Cabinet doors have a 2 mm sheet skin. This bar stiffens the hinge side from inside; on doors with a window it also holds the pane's edge.

Datum: x = 0 at the window's edge, running toward the hinge; y = 0 at mid-height.

- Pane: 6 mm thick, reaching x = 15, on foam squeezed to 2 mm against the skin.
- M5 × 12 screws come through the skin at x = 65, y = ±15, ±335, ±670, and beside windows also at x = 28, y = ±165, ±525.
- An earth strap needs an M5 thread from inside at x = 45, y = ±620, whichever way up the door hangs.
- Hinge sleeves of 18 mm diameter stand at x = 73, beyond y = ±807.
- The skin's folded edge begins at x = 83.
- The pane must be replaceable.
- 50 a year, some for doors without windows.

The section is the same along the whole bar, and 50 bars make about 80 m a year. An extrusion saves milling a long rebate in each one. 6063-T6 extrudes cleanly; the bars are sawn and drilled in a jig, anodised, and only then tapped, so that the threads stay bare. The anodic film insulates: a seat of 12 mm diameter round each earth thread, on the inside, must be masked from it. The skin's paint must be masked too, under the screw heads at y = ±670, or the strap earths the bar but not the door.

The section is 75 × 12 mm and lies from x = 2 to 77, clear of the folded edge. A rebate 8 mm deep takes the 6 mm pane and 2 mm of foam, and a 4 mm lip holds them. It is 20 mm wide and leaves 7 mm beside the pane's edge for growth. Unscrewing the bar frees this edge of the pane.

The bar is 1602 mm long, ending at y = ±801, 6 mm short of the hinge sleeves. Twelve M5 threads go right through, and the screws engage 10 mm. The pattern is symmetrical about mid-height, so one piece fits left and right doors. Without a window, the rebate simply stays empty.

The model, in CadQuery:

```python
"""Hinge stile."""

import cadquery as cq

DOOR_HALF = 845
SLEEVE_LONG = 40
WINDOW_X = 455
WINDOW_WIDE = 730
PANE = 6
GASKET = 2
BAR_WIDE, BAR_THICK, BAR_REBATE, BAR_BACK = 75, 12, 20, 2  # glazing bars
STILE_SCREW_X, STILE_SCREWS_Y = 885, (-670, -335, -15, 15, 335, 670)
WINDOW_SCREWS_Y = (-525, -165, 165, 525)
WINDOW_SCREW_OUT = 28  # from the window's edge, clear of the pane
EARTH_X = 865
EARTH_Y = 620

BAR_X = WINDOW_WIDE / 2 + BAR_BACK
BAR_SECTION = [(0, -PANE - GASKET), (0, -BAR_THICK), (BAR_WIDE, -BAR_THICK), (BAR_WIDE, 0), (BAR_REBATE, 0), (BAR_REBATE, -PANE - GASKET)]


def glazing_bar(length):
    """x = 0 is the bar's edge, at the brief's x = 2, and x runs toward the hinge; y runs along the bar, and z = 0 lies on the skin's inner face."""
    return (
        cq.Workplane("XZ")
        .polyline(BAR_SECTION)
        .close()
        .extrude(length / 2, both=True)
        .edges("|Y")
        .fillet(0.5)
    )


def make_hinge_stile():
    screws = [(STILE_SCREW_X - WINDOW_X - BAR_X, y) for y in STILE_SCREWS_Y]
    screws += [(WINDOW_SCREW_OUT - BAR_BACK, y) for y in WINDOW_SCREWS_Y]
    screws += [(EARTH_X - WINDOW_X - BAR_X, k * EARTH_Y) for k in (-1, 1)]
    return (
        glazing_bar(2 * (DOOR_HALF - SLEEVE_LONG - 4))
        .copyWorkplane(cq.Workplane("XY"))
        .pushPoints(screws)
        .hole(5, BAR_THICK)
    )


result = make_hinge_stile()
```
